Where a robot's wheel axle leaves the hull, a rubber lip seal for a 28 mm shaft keeps water and grit out. The axle itself is 20 mm, in a steel that rusts. Design the ring that fills the difference.

Datum is the outer face of the axle bearing's inner ring, which is about 29 mm across at that face. The ring goes from there to the sprocket hub, 10 mm further out, and is clamped between the two by the axle nut; allow 10 kN. The lip runs 4 mm from the datum. The axle turns at up to 75 rpm in mud and rainwater. Water must not creep along the axle under the ring either. The ring is pushed into the seal at assembly. Each robot has four; we build 80 a year.

Grit under the lip wears a groove into soft steel, and rust would cut the lip. Stainless 420 resists both: it can be hardened against the grit, and its chromium keeps off the rust. The ring is turned with stock, hardened, then ground in the bore and on the track. The track is ground by plunging, since feeding the wheel sideways leaves a spiral that pumps water past a lip.

It is 28 mm outside, 20 mm in the bore and 10 mm long, with nothing interrupting the running surface. A half-millimetre chamfer is too small to spare the lip: it narrows the ring only to 27 mm, and a seal for a 28 mm shaft wants a leading end of 25.5 mm or less. So the chamfer at the bearing end, which enters first, is 1.25 mm deep and 2.2 mm long. Its edges are rounded to 0.3 mm after the track is ground, since grinding leaves a sharp one there. The lip runs 1.7 mm beyond the rounding.

The second leak path is along the axle. A recess at the bearing end, 22.4 mm across and 2.1 wide, takes an O-ring of 1.5 mm cord, which is squeezed to 1.2. About 81 mm² of end face remains between it and the rounded chamfer, so the 10 kN clamp load gives 123 MPa, far below what hardened steel bears.

CAD program (build123d, mm):

```python
"""Seal sleeve. The hard, unbroken track of the axle's seal, drawn as ground; a stock above 0 gives the turned blank. The O-ring in its bearing end, at z = 0, seals it on the axle."""

from build123d import *

LEAD_IN = 0.5
SHAFT_SEAL = (28, 40, 7)  # DIN 3760
AXLE_D = 20
SLEEVE_L = 10
SLEEVE_GROOVE = (22.4, 2.1)
SEAL_LEAD, LEAD_ROUND = (1.25, 2.2), 0.3  # the chamfer that enters the seal: depth and length; its edges are rounded after grinding


def outline(*corners):
    """A polygon through (x, y) or (x, y, radius)."""
    with BuildSketch() as shape:
        with BuildLine():
            Polyline(*[corner[:2] for corner in corners], close=True)
        make_face()
        for x, y, radius in (corner for corner in corners if len(corner) == 3):
            fillet(shape.vertices().sort_by_distance((x, y, 0))[0], radius)
    return shape.sketch


stock = 0

bore, r, seat, width, edge = AXLE_D / 2 - stock, SHAFT_SEAL[0] / 2 + stock, SLEEVE_GROOVE[0] / 2, SLEEVE_GROOVE[1], LEAD_IN + stock
tip = SHAFT_SEAL[0] / 2 - SEAL_LEAD[0]
lead = SEAL_LEAD[1] * (r - tip) / SEAL_LEAD[0]  # longer on the blank; grinding the track brings it to its length
with BuildPart() as sleeve:
    revolve(Plane.XZ * outline((seat + 0.3, 0), (tip, 0, LEAD_ROUND), (r, lead, LEAD_ROUND), (r, SLEEVE_L - edge), (r - edge, SLEEVE_L),
                               (bore + edge, SLEEVE_L), (bore, SLEEVE_L - edge), (bore, width), (seat, width), (seat, 0.3)), Axis.Z)

result = sleeve.part
```
